A motor plugs into its controller through three contacts; this is one of them. All distances start at the shoulder that backs it in its plastic holder.

- The holder's bore is 4.06 mm and ends 5.6 mm above the shoulder. The passage below is 2.8 mm wide.
- A sprung socket for 4 mm pins begins at 6.0 mm and is closed at 13.6 mm.
- Three copper wires, twisted to 2.6 mm, come up from below. They must be soldered where the joint can be seen, after the holder is in place.
- Current: 38 A rms continuously, 90 A for seconds.
- The contact has to stay in its holder, survive repeated plugging and resist damp.
- 90,000 a year are needed.

The wires arrive from below, but the solder joint must be visible from above. A hollow pin solves this: the twisted wires pass right through its 2.8 mm bore, and are soldered and trimmed at the tip. The current then runs in copper right into the socket.

Outside it is 4 mm, to suit the socket, and leaves 0.03 mm a side for glue in the holder. The 0.6 mm wall gives a ring that rests on the holder's shoulder and takes the push of plugging.

At 13 mm long it enters the socket by 7 mm and stops 0.6 mm short of its end. The last millimetre tapers by 0.35 mm a side to find the socket.

Free-cutting C360 brass is drilled, turned and parted in one chucking. Gold over nickel keeps the contact's resistance low in damp air.

The part in FreeCAD (millimetres):

```python
"""Phase plug. Hollow 4 mm pin. A phase's twisted feeds come up through it, and are soldered and trimmed at its tip, in open view."""

import FreeCAD as App
import Part
from FreeCAD import Vector


PIN_L = 13
PIN_BORE_R = 1.4
BULLET_R = 2


def half_section(*points):
    """The (r, z) outline of a round piece."""
    corners = [Vector(r, 0, z) for r, z in points]
    return Part.Face(Part.makePolygon(corners + corners[:1]))


plug = half_section((PIN_BORE_R, 0), (BULLET_R, 0), (BULLET_R, PIN_L - 1), (BULLET_R - 0.35, PIN_L), (PIN_BORE_R, PIN_L)).revolve(Vector(0, 0, 0), Vector(0, 0, 1), 360)

result = plug
Part.show(result)
```
